When our drone lands, its two splayed legs try to bend the thin body. Design the part inside the body that takes this load; 100 a year.

Datum: the inner face of the 2 mm bottom plate, midway between the legs, x forward, y left. Each leg's foot sits under the plate at y ±97 and is held by four M4 screws from above, at x ±19.5, y ±88 and ±106. An upright spar, 6 thick, runs fore and aft at y ±74. It has a seat 9.5 above the datum, with tapped M3 holes at x ±21 that are reached from below, and it is notched from x -28 to 28. A circuit board hangs over the middle, its underside 14 above the datum.

Per g of landing, each leg brings 16.4 N m of splay. Landing on a skid's end adds 23.5 N m fore and aft, which should go into the spars.

The splay moments of the two legs oppose each other, so a beam from foot to foot cancels them and spares the sheet. It is cut by laser from 10 mm plate of 7075, which stays 4 under the board.

Between the spars the waist is 16 wide: 16.4 N m over 267 mm³ is 62 MPa per g. 7075 stands about 8 g of that, where 6061 would yield at about half.

At the feet it widens to 50, to take all the legs' screws, and it is open between the outer ones. The M4 screws clamp tie, plate and foot together.

Each spar stands in a milled channel 6.5 wide that brings the 10 mm plate down to the 9.5 seat and guides the spar sideways. Two M3 screws, 42 apart, hold it: 23.5 N m makes 0.56 kN on each per g. Channels and screw holes are machined in one set-up, so that both spars sit true.

The model, in CadQuery:

```python
"""Leg tie."""

import cadquery as cq

M3_CLEAR = 3.4
M4_CLEAR = 4.5
SPAR_Y = 74
SPAR_T = 6
SPAR_SLOT = SPAR_T + 0.5
LEG_Y = 97
FOOT_SIZE = (50, 32)
FOOT_SCREW = (19.5, 9)
TIE_T, TIE_WAIST, TIE_SPAN, TIE_NOTCH = 10, 16, (68, 111), (13, 94)  # a beam across the deck takes the legs' splay from foot to foot
TIE_SEAT, TIE_SCREW_X = 9.5, 21  # each spar stands on a milled seat and is screwed down through it


def both(points):
    """Each point and its mirror image across the centre line."""
    return [(x, side * y) for x, y in points for side in (1, -1)]


FOOT_HOLES = both([(x, FOOT_SCREW[1]) for x in (FOOT_SCREW[0], -FOOT_SCREW[0])])
TIE_HOLES = [(x, side * LEG_Y + y) for side in (-1, 1) for x, y in FOOT_HOLES]
SEAT_HOLES = both([(-TIE_SCREW_X, SPAR_Y), (TIE_SCREW_X, SPAR_Y)])


def symmetric(half):
    """The whole outline from its corners on the +y side."""
    return half + [(x, -y, radius) for x, y, radius in half[::-1]]


def tie_blank():
    x, (inner, outer), (gap, crotch) = FOOT_SIZE[0] / 2, TIE_SPAN, TIE_NOTCH
    half = [(TIE_WAIST / 2, inner, 10), (x, inner, 3), (x, outer, 4), (gap, outer, 4), (gap, crotch, 8)]
    corners = symmetric(half + [(-along, *rest) for along, *rest in half[::-1]])
    blank = cq.Workplane("XY").polyline([c[:2] for c in corners]).close().extrude(TIE_T)
    for x, y, radius in corners:
        blank = blank.edges(cq.selectors.NearestToPointSelector((x, y, TIE_T / 2))).fillet(radius)
    return blank


seats = (
    cq.Workplane("XY", origin=(0, 0, TIE_SEAT))
    .pushPoints(both([(0, SPAR_Y)]))
    .box(2 * FOOT_SIZE[0], SPAR_SLOT, TIE_T, centered=(True, True, False))
)
part = tie_blank().cut(seats)
for d, places in ((M4_CLEAR, TIE_HOLES), (M3_CLEAR, SEAT_HOLES)):
    part = part.cut(cq.Workplane("XY").pushPoints(places).circle(d / 2).extrude(TIE_T))

result = part
```
